- Base of a robot's hand: it ties the gripper body and a finger servo to the wrist.
- Datum: middle of the wrist axis; x to the right as seen from the front, y backward. The part's top face is 11.3 mm below it.
- Gripper body, on a 2 mm plate: M3 threads at (12.5, −62.5), (28.5, −62.5), (0.5, −31.8), (34.5, −31.8).
- Wrist fork: M3 threads at x −20, 10 and 38, y −24.5.
- Screw heads under the gripper at (2, −73.5) and (39, −73.5) stay reachable.
- Servo: case x −46 to −26, y −44.6 to −4.2, passing down through this part; M3 screws from above, through 10 mm spacers that stand on this part, at x −41 and −31, y 0.35 and −49.15.
- The arm's end, 38 wide, swings through this plane behind y −20.
- Load: 22 N up or down at 150 mm forward. When the fingers close on something and the servo stalls, its 1.8 N m on a 10 mm arm push it backward with 180 N, 23 mm above this part's top face. With the fingers shut the arm stands aslant to its rod, and the push is 210 N.
- Annual need: 2.

All the neighbours meet at one level, so a flat plate does the job. It is cut from 7075-T6 by water jet, then countersunk and tapped in a jig.

The plate is 3 mm thick. That sinks the M3 heads flush and gives the servo's screws six turns of thread. Under the load at the fingers, the hardest-worked section runs through the fork's screws. There 22 N with a lever of 125.5 mm bends a strip 72.5 mm wide, of which the three countersinks leave 52 mm, for about 35 MPa.

The servo works the plate harder. Its two rear screws hang on a neck only 6 mm wide, between its notch and the arm's. At stall with the fingers shut, 210 N at a height of 23 mm tips the servo back on screws 49.5 mm apart, and presses the rear pair down with 98 N. With a lever of 20 mm that bends the neck to about 220 MPa; the twist, 13.5 mm off its middle, adds 100 MPa of shear, and together they come to about 280 MPa. 6061-T6 is sure to bear only 240 MPa, 40 too little, so the plate is of 7075-T6, which yields above 450 MPa. The water jet is for this alloy's sake, as a laser can leave fine cracks in its edges.

The outline is 94 × 82 mm with 8 mm corners, and ends short of the two front screw heads. A notch 39 mm wide is open at the back for the arm's end. The servo's notch is open at the left, so the case needs no closed frame round it, and has 0.5 mm to spare at each end and beside the case.

The model, in build123d:

```python
"""Gripper deck. y = 0 lies 1.5 mm in front of the wrist axis; z = 0 is the underside, 14.3 mm below that axis."""

from collections import namedtuple
from build123d import *

PITCH = {2: 0.4, 2.5: 0.45, 3: 0.5, 4: 0.7, 5: 0.8}  # ISO 261 coarse
CLEAR = {2: 2.2, 2.5: 2.9, 3: 3.4, 4: 4.5, 5: 5.5}  # ISO 273
SUNK_HEAD = 2.24  # ISO 10642, times the thread
YOKE_W = 38
FORK_SCREWS = (-20, 10, 38)
FORK_SCREW_Y = -23
LUG_SHIM = (8, 10, 0.5)  # washer on each side of the arm's end: bore, outside, thickness
LUG_X = YOKE_W / 2 + LUG_SHIM[2]
DECK_W = 94
DECK_FRONT = -67
DECK_BACK = 15
DECK_T = 3  # of 7075-T6: 6061-T6 could yield in the neck beside the servo
DECK_R = 8
GRIP_X = 20.5
BAR_BACK = -18.5
BODY_SCREWS = [(GRIP_X - 8, -61), (GRIP_X + 8, -61), (GRIP_X - 20, -30.3), (GRIP_X + 14, -30.3)]
GRIP_SERVO = (-36, -33, -12)
SERVO_L = 40.4
SERVO_W = 20
SERVO_AXIS = 10.1
SERVO_HOLES = (49.5, 10)
SERVO_WINDOW = (42, 21)
SERVO_MID = SERVO_AXIS - SERVO_L / 2
UP = (0, 0, 1)
DOWN = (0, 0, -1)
UNDER = (Align.CENTER, Align.CENTER, Align.MAX)
Holes = namedtuple("Holes", "kind d depth way points through", defaults=(True,))  # kind: drill, flat, ream, tap or sink; way points out of the piece


def at(origin, z, x=None):
    return Location(Plane(origin, x_dir=x, z_dir=z))


def spot(frame, *point):
    return tuple((frame * Pos(*point)).position)


def square_of(w, h=None):
    return [(i * w / 2, j * (h or w) / 2) for i, j in ((1, 1), (-1, 1), (-1, -1), (1, -1))]


def level(points, z):
    return [(x, y, z) for x, y in points]


def tap_runout(d):
    return 1.5 * PITCH[d] + 0.2


def bore(table):
    """Cuts a table of holes."""
    for h in table:
        with Locations(*[at(p, h.way) for p in h.points]):
            Cylinder((CLEAR[h.d] if h.kind == "sink" else h.d) / 2, h.depth, align=UNDER, mode=Mode.SUBTRACT)
            if h.kind == "sink":
                Cone(h.d / 2, SUNK_HEAD * h.d / 2, (SUNK_HEAD - 1) * h.d / 2, align=UNDER, mode=Mode.SUBTRACT)
            if h.kind == "tap" and not h.through:
                Cylinder((h.d - PITCH[h.d]) / 2, h.depth + tap_runout(h.d), align=UNDER, mode=Mode.SUBTRACT)


FINGER_SERVO = Pos(GRIP_SERVO) * Rot(0, 0, -90)
EAR_HOLES = [(SERVO_MID + x, y) for x, y in square_of(*SERVO_HOLES)]
DECK_HOLES = [Holes("sink", 3, DECK_T, DOWN, level(BODY_SCREWS, 0)),
              Holes("sink", 3, DECK_T, DOWN, [(x, FORK_SCREW_Y, 0) for x in FORK_SCREWS]),
              Holes("tap", 3, DECK_T, DOWN, [(*spot(FINGER_SERVO, *p)[:2], 0) for p in EAR_HOLES])]


def deck_outline():
    with BuildSketch() as outline:
        with Locations((0, (DECK_FRONT + DECK_BACK) / 2)):
            RectangleRounded(DECK_W, DECK_BACK - DECK_FRONT, DECK_R)
        with Locations((0, BAR_BACK)):  # the arm's end swings through here
            RectangleRounded(2 * LUG_X, 2 * DECK_BACK - BAR_BACK, 1, align=(Align.CENTER, Align.MIN), mode=Mode.SUBTRACT)
        with Locations((GRIP_SERVO[0] + SERVO_WINDOW[1] / 2, GRIP_SERVO[1] - SERVO_MID)):
            RectangleRounded(2 * SERVO_W, SERVO_WINDOW[0] - 0.6, 1, align=(Align.MAX, Align.CENTER), mode=Mode.SUBTRACT)
    return outline.sketch


outline = deck_outline()
thickness = DECK_T
table = DECK_HOLES

with BuildPart() as piece:
    extrude(outline, amount=thickness, dir=UP)
    bore(table)

result = piece.part
```
